Two door leaves close one compartment bay, and they need a cushion where they land. It sits on a flat frame round the bay's mouth. Boxes slide out below, so the frame is open there.

Measure up from the frame's lower ends and out from the centre line. The mouth's half width is 189 mm at the bottom, 196 at a height of 131.5, and 188 at the top edge, 282.5 high, with R8 corners. The frame's outside is 205 from the centre line and 290 high.

A shut leaf's flat inner panel stands 4.1 mm in front of the frame, and starts 3 mm from the centre line. The leaves hinge 225 mm either side of the centre line, and each drive can spare 0.7 N m for the cushion. It need not be watertight. Indoors, some tens of closings a day; 1,200 a year.

The drive sets the softness. One leaf covers half the top strip, about 130 mm from its hinge on average, and one side strip, about 30 mm from it. With strips 6 mm wide, 0.7 N m allows the cushion to press back with about 3.5 kPa. Rubber would be far too stiff, so I use soft self-adhesive foam; the grade is to be tested on a door.

Foam 6 mm thick in a 4.1 mm gap is squeezed by 1.9 mm, about a third. That takes up small errors in the door's position and still touches everywhere but in the 6 mm between the two panels, which a cushion can spare.

The 6 mm strip follows the mouth's edge and stays on the frame, which is 7.5 mm wide at its narrowest. Like the frame, it is open below, so the boxes don't rub on it. It is cut in one piece on a steel-rule die, which leaves no joints in the corners to peel.

The part in build123d (millimetres):

```python
"""Door seal."""

import math
from functools import cache
from build123d import *

FORM_DRAFT = 3
FRAME_HALF = 166.5
LINER_HALF = 196
LINER_DEEP = 153
LINER_WALL = 2
LINER_R = (20, 8)
LINER_Z = LINER_DEEP - FRAME_HALF
BEZEL_Z = 145
SEAL_T = 6
SEAL_W = 6


def tand(angle):
    return math.tan(math.radians(angle))


def rounded(corners):
    """A sketch through corners (x, y) or (x, y, radius)."""
    with BuildSketch() as sketch:
        with BuildLine():
            Polyline(*[c[:2] for c in corners], close=True)
        make_face()
        for x, y, *radius in corners:
            if radius and radius[0]:
                fillet(sketch.vertices().sort_by_distance((x, y, 0))[0], radius[0])
    return sketch.sketch


def mouth_edge(out=0):
    """The right half of the mouth's edge, from its lower end up, moved outward by so much."""
    top = LINER_Z + LINER_DEEP - LINER_WALL
    half = lambda z: LINER_HALF + out - abs(z - LINER_Z) * tand(FORM_DRAFT)
    return [(half(-BEZEL_Z), -BEZEL_Z, 2), (half(LINER_Z), LINER_Z, 0), (half(top + out), top + out, LINER_R[1] + out)]


def mouth_frame(outer, t):
    """A frame round the mouth; it is open below, where the boxes slide out."""
    right = outer[::-1] + mouth_edge()
    with BuildPart() as frame:
        with BuildSketch():
            add(rounded(right + [(-x, z, r) for x, z, r in right[::-1]]))
        extrude(amount=t, dir=(0, 0, 1))
    return frame.part


@cache
def make_door_seal():
    """Soft foam that cushions the shut doors and is not watertight. A door squeezes it by 1.9 with 0.7 N m.
    The origin lies on the centre line, 145 above the frame's lower ends; y points up, and the face on z = 0 is stuck to the frame."""
    return mouth_frame(mouth_edge(SEAL_W), SEAL_T)


result = make_door_seal()
```
